This part holds the robot's two charging contacts and three small sensors at its back, facing the dock.

Take the contacts' outer face as y = 0, with y going into the robot, x from the middle, and z from the base plate's top.

- Contacts: metal plates 32 × 16 × 5 mm with an M4 thread, centred at x = ±22, z = 14. They must stand proud of your part's face and must not turn. Each carries 10 A to a ring terminal behind, through a sleeve 8 mm across and 10 mm long.
- Sensors: two sonars and a receiver, 16 mm bodies, at x = ±37 and 0, z = 41, looking out.
- Plate: M4 threads at x = ±40, y = 23.
- The shell's opening is 102 mm wide and 55 mm high. Other units begin at y = 42, but two cliff sensors stand beside the part, from x = ±54, and two nuts 4 mm high behind it, from y = 37.

Dock pins press with up to 15 N each. Expect disinfectant mist. Volume is 300 a year.

Pockets, cross holes and a thin upright panel in one piece would need a mould with slides. At 300 a year that does not pay, so the block is printed from PA12 powder and dyed black. It also insulates the contacts.

Each contact lies in a pocket 32.8 × 16.8 mm, 3 mm deep, which stops it turning as its screw is tightened. The contact stands 2 mm proud. Behind it an 8.3 mm hole takes the sleeve. Contact, sleeve and terminal are clamped metal to metal, so that the nylon's creep cannot loosen a 10 A joint. Printing holds only about ±0.3 mm: if the nylon were as long as the 10 mm sleeve, a thick block would take the screw's force itself and leave the sleeve loose. So the body's back lies at y = 14.6, which leaves 9.6 mm of nylon; the sleeve stands 0.1 to 0.7 mm proud of it and carries the force. The contact can shift in and out by as much, and the dock's pins press it home.

Above the 26 mm high body a 3 mm panel rises to 54 mm, with three 16.3 mm holes for the sensors. A foot 4 mm thick runs in to y = 29 and has two 4.5 mm holes. The block is 100 mm wide and fits the shell's opening.

The part in FreeCAD (millimetres):

```python
"""Charging block. Pockets keep the contacts from turning; a brass sleeve behind each carries the current and the screw's force. Over them look two sonars and the dock's receiver. Here y points out of the robot, and the contacts' outer face lies at y = 269."""

import FreeCAD as App
import Part
from FreeCAD import Vector

UP = Vector(0, 0, 1)
BACK = Vector(0, 1, 0)
SIDES = (1, -1)
CLEAR = {2.5: 2.9, 3: 3.4, 4: 4.5, 5: 5.5, 6: 6.6}
WALL = 3
CHARGE_W, CHARGE_H, CHARGE_Y, CONTACT_X, CONTACT = 100, 54, 269, 22, (32, 16, 5)


def level(spots, z):
    return [Vector(x, y, z) for x, y in spots]


def holes(d, depth, spots, way=UP):
    """Plain holes that enter a face which looks along way."""
    return [Part.makeCylinder(d / 2, depth, p, way * -1) for p in spots]


def block(x0, x1, y0, y1, z0, z1):
    return Part.makeBox(x1 - x0, y1 - y0, z1 - z0, Vector(x0, y0, z0))


def pocket(x):
    """Room for one contact, with its corners rounded."""
    w, h, depth = CONTACT[0] + 0.8, CONTACT[1] + 0.8, CONTACT[2]
    box = block(x - w / 2, x + w / 2, CHARGE_Y - depth, CHARGE_Y, CONTACT_Z - h / 2, CONTACT_Z + h / 2)
    return box.makeFillet(2, [e for e in box.Edges if abs(e.Length - depth) < 1e-6])


CHARGE_SCREWS = [(40, 246), (-40, 246)]
SLEEVE_D = 8
SLEEVE_L = 10
SLEEVE_PROUD = 0.4  # more than the 0.3 that printing may add to the nylon, so that the sleeve takes the screw's force
CONTACT_Z = 14
CHARGE_BACK, CHARGE_FACE = CHARGE_Y - CONTACT[2] - SLEEVE_L, CHARGE_Y - 2
REAR_SONAR_X, REAR_EYE_Z = 37, 41

part = block(-CHARGE_W / 2, CHARGE_W / 2, CHARGE_BACK + SLEEVE_PROUD, CHARGE_FACE, 0, 2 * CONTACT_Z - 2)
part = part.multiFuse([
    block(-CHARGE_W / 2, CHARGE_W / 2, CHARGE_Y - 29, CHARGE_FACE, 0, 4),
    block(-CHARGE_W / 2, CHARGE_W / 2, CHARGE_FACE - WALL, CHARGE_FACE, 0, CHARGE_H),
]).removeSplitter()

cuts = [pocket(s * CONTACT_X) for s in SIDES]
cuts += holes(CLEAR[4], 4, level(CHARGE_SCREWS, 4))
cuts += holes(SLEEVE_D + 0.3, CHARGE_Y - CHARGE_BACK, [Vector(s * CONTACT_X, CHARGE_Y, CONTACT_Z) for s in SIDES], BACK)
cuts += holes(16.3, WALL, [Vector(x, CHARGE_FACE, REAR_EYE_Z) for x in (-REAR_SONAR_X, 0, REAR_SONAR_X)], BACK)
for tool in cuts:
    part = part.cut(tool)

result = part.removeSplitter()
Part.show(result)
```
